- A lid in a toy car's bonnet. The robot's head pushes it up by 86° and a spring shuts it.
- Datum: hinge axis at mid-width, lid shut. The hinge is a 2 mm steel pin.
- Opening: 10.6 either side, front edge 31.9 ahead; the roof starts 1.2 behind, and turns with the lid on the same pin, by the same angle.
- Bonnet surface to match: 4 below the datum at the front edge, 0.4 below at 21 ahead, 4.8 above at 9 ahead, 9.5 above at the axis.
- On the pin: the head's hub fills 3.9 either side. Ledges of the frame start at 6.5 and must keep the lid central.
- Spring: 0.4 wire, 7.2 right of the middle, seen from the front. Its leg rises 1.7 ahead of the axis to 6 above it and pushes forward.
- Head: with the lid open, its back is 13 above the axis and 1.3 ahead of it.
- 100,000 a year.

The lid must vanish in the bonnet, so it follows the four given heights and leaves a gap of 0.4 to 0.5 mm at the sides and front. It is red ABS, about 1.5 mm thick, slightly higher along the middle.

Two drafted ears reach down to the pin, where they lie between 4.4 and 6.2 mm from the middle. They clear the head's hub by 0.5 mm and run against the ledges, which centre the lid. Their bores are 2.2 mm, free enough for a light spring to shut it.

A small lug beside the right ear stands just ahead of the spring's leg and takes its push. A pad of 3 x 1.6 mm under the lid lands on the back of the head. It sets the open angle and keeps the head from rubbing on the whole inner face.

The mould opens up and down, with a side pin for each ear.

The model, in CadQuery:

```python
"""Hatch, shut. Its hinge axis lies along x at COWL, y = 5.5 and z = 34.9; ahead is -y, up is +z, and right, seen from the front, is +x."""

import cadquery as cq
from math import cos, radians, sin, tan

DRAFT = 0.8
FREE = 2.2
LEAD_IN = 0.3
LINK, LEAN, STROKE = 94, 17, 86
KNEE, ROOF_PIVOT = (-6, 36), (33, 56)
SLOPE = STROKE + LEAN - 90  # an angle of the car's lift, from which the hinge's place follows
NECK = (KNEE[0] - LINK * sin(radians(LEAN)), KNEE[1] - LINK * sin(radians(SLOPE)))  # (y, z) of a joint of the lift, below and ahead of the hinge
COWL = (NECK[0] + ROOF_PIVOT[0] - KNEE[0], NECK[1] + ROOF_PIVOT[1] - KNEE[1])  # (y, z) of the hinge axis
HATCH_HALF, HATCH_FRONT = 10.2, -26


def turned(point, angle):
    c, s = cos(radians(angle)), sin(radians(angle))
    return (point[0] * c - point[1] * s, point[0] * s + point[1] * c)


def moved(point, by):
    return (point[0] + by[0], point[1] + by[1])


def fin(profile, x0, x1, parting):
    """A plate with that side profile (y, z), x0 to x1 thick at the parting along its top and drafted away from it; its lowest corners are rounded."""
    low, high = min(p[1] for p in profile) - 1, max(p[1] for p in profile) + 1
    lean = lambda z: (parting - z) * tan(radians(0.6))
    section = [(x0 + lean(low), low), (x1 - lean(low), low), (x1 - lean(high), high), (x0 + lean(high), high)]
    plate = (
        cq.Workplane("YZ", origin=(x0 - 1, 0, 0))
        .polyline(profile).close()
        .extrude(x1 - x0 + 2)
        .edges("|X and <Z").fillet(2.4)
    )
    return plate.intersect(cq.Workplane("XZ").polyline(section).close().extrude(200, both=True))


HATCH_TOP = [(HATCH_FRONT, 30.9), (-15.5, 34.5), (-3.5, 39.6), (COWL[0] + 0.4, 44.4)]
HATCH_EAR = (4.3, 6.3)
HATCH_RIDGE = [(0, -21.6), (9, -19.6), (9, -18.4), (0, -20.4), (-9, -18.4), (-9, -19.6)]
HATCH_PAD = moved(COWL, turned((-1.5, 13), STROKE))

y, z = COWL

ridge = [
    [
        cq.Vector(x, at, top - 0.5 * abs(x) / HATCH_HALF - down)
        for x, down in ((-11, 0), (0, 0), (11, 0), (11, 1.6), (0, 1.6), (-11, 1.6))
    ]
    for at, top in HATCH_TOP
]
lid = cq.Workplane(obj=cq.Solid.makeLoft([cq.Wire.makePolygon(ring, close=True) for ring in ridge], True))

# a chevron across its inner face
chevron = (
    cq.Workplane("XY", origin=(0, 0, 25))
    .polyline(HATCH_RIDGE).close()
    .extrude(15)
    .intersect(lid.translate((0, 0, -0.6)))
)

front, back = HATCH_FRONT + 0.05, y + 0.3
outline = (
    cq.Workplane("XY", origin=(0, (front + back) / 2, 35))
    .box(2 * HATCH_HALF, back - front, 30)
    .edges("|Z and <Y").fillet(2.7)
)

ear = fin([(y - 5.5, 40.4), (y - 2.6, z - 2.6), (y + 2.6, z - 2.6), (y + 2.8, z + 2), (y + 0.2, 43.2)], *HATCH_EAR, 43.2)

# takes the spring's leg
leg_x0, leg_x1 = HATCH_EAR[1] - 0.5, 9
leg_stop = (
    cq.Workplane("YX", origin=((leg_x0 + leg_x1) / 2, y - 2.75, 41.4))
    .rect(1.7, leg_x1 - leg_x0)
    .extrude(41.4 - (z + 3.4), taper=DRAFT)
)

# rides on the head
rider = (
    cq.Workplane("XY", origin=(0, HATCH_PAD[0], HATCH_PAD[1] + 0.2))
    .rect(3, 1.6)
    .extrude(37.4 - (HATCH_PAD[1] + 0.2))
)

# the hinge's bore, with a lead-in at each mouth
mouth, r = HATCH_EAR[1], FREE / 2
bore = (
    cq.Workplane("XY", origin=(0, y, z))
    .polyline([
        (-mouth, 0),
        (mouth, 0),
        (mouth, r + LEAD_IN),
        (mouth - LEAD_IN, r),
        (-mouth + LEAD_IN, r),
        (-mouth, r + LEAD_IN),
    ])
    .close()
    .revolve(360, (0, 0), (1, 0))
)

result = (
    lid.union(chevron)
    .intersect(outline)
    .union(ear)
    .union(ear.mirror("YZ"))
    .union(leg_stop)
    .union(rider)
    .cut(bore)
)
```
